Three batteries, 14.6 kg together, stand in an open-bottomed steel cradle at the back of a slope mower. This part closes the cradle from below and carries them.

Measured from the cradle's centre:
- Cradle outside: 410 mm across the machine, 223 mm fore and aft.
- Its inward flanges have M6 nuts at 188 mm to each side and 70 mm fore and aft. Screws come from below.
- A plastic locating frame lies on this part, held by two M6 screws from above, 156 mm to each side. Their threads must be in this part.
- The batteries stand side by side on the middle 269 mm, measured across the machine.

The batteries lift out upward while this part stays in place. It sees jolts, slopes to 55°, and spray and stones from below. 300 a year.

A flat 1.5 mm sheet across 376 mm between the screws would sag about 9 mm under the batteries, which stand on the middle 269 mm. Folding up a 25 mm lip at the front and rear cures that. The section modulus rises to about 560 mm³, and the load of 143 × (376 / 4 − 269 / 8) = 8,600 N·mm gives only 15 MPa, so jolts are no worry.

The lips stand outside the cradle's ends. The tray is 230 mm over them, which leaves 2 mm on each side: 1.5 for the inside bend radius and 0.5 for play. The cradle therefore rests on flat metal and not on the bend. Across the machine the tray is 410 mm, flush with the cradle.

Four 6.6 mm holes take the screws from below. Two 8.7 mm holes take clinch nuts for the locating frame, since 1.5 mm sheet is too thin to tap. DC01 folds cleanly and is painted.

The part in CadQuery (millimetres):

```python
"""Battery tray. Closes the cradle below, and stays in place when the batteries are lifted out"""

import cadquery as cq

SHEET = 1.5
SHEET_BEND = 1.5
CRADLE_X = 205
CRADLE_L = 220
TRAY_LIP = 25
NEST_SCREW_X = 156
CASE_SCREWS = [(x, y) for x in (-188, 188) for y in (-70, 70)]

CLEAR = {3: 3.4, 4: 4.5, 5: 5.5, 6: 6.6, 8: 9, 10: 11, 12: 13.5, 16: 17.5}
CLINCH = {4: (5.4, 7.9, 2), 5: (6.4, 8.7, 2), 6: (8.7, 11, 4)}

half = CRADLE_L / 2 + 2 * SHEET + SHEET_BEND + 0.5

inside = (
    cq.Workplane("XY", origin=(0, 0, SHEET))
    .box(2 * CRADLE_X, 2 * (half - SHEET), TRAY_LIP, centered=(True, True, False))
    .faces("<Z").edges("|X").fillet(SHEET_BEND)
)

result = (
    cq.Workplane("XY")
    .box(2 * CRADLE_X, 2 * half, TRAY_LIP, centered=(True, True, False))
    .faces("<Z").edges("|X").fillet(SHEET_BEND + SHEET)
    .cut(inside)
    .faces("<Z").workplane(origin=(0, 0, 0))
    .pushPoints(CASE_SCREWS).hole(CLEAR[6])
    .faces("<Z").workplane(origin=(0, 0, 0))
    .pushPoints([(-NEST_SCREW_X, 0), (NEST_SCREW_X, 0)]).hole(CLINCH[6][0])
)
```
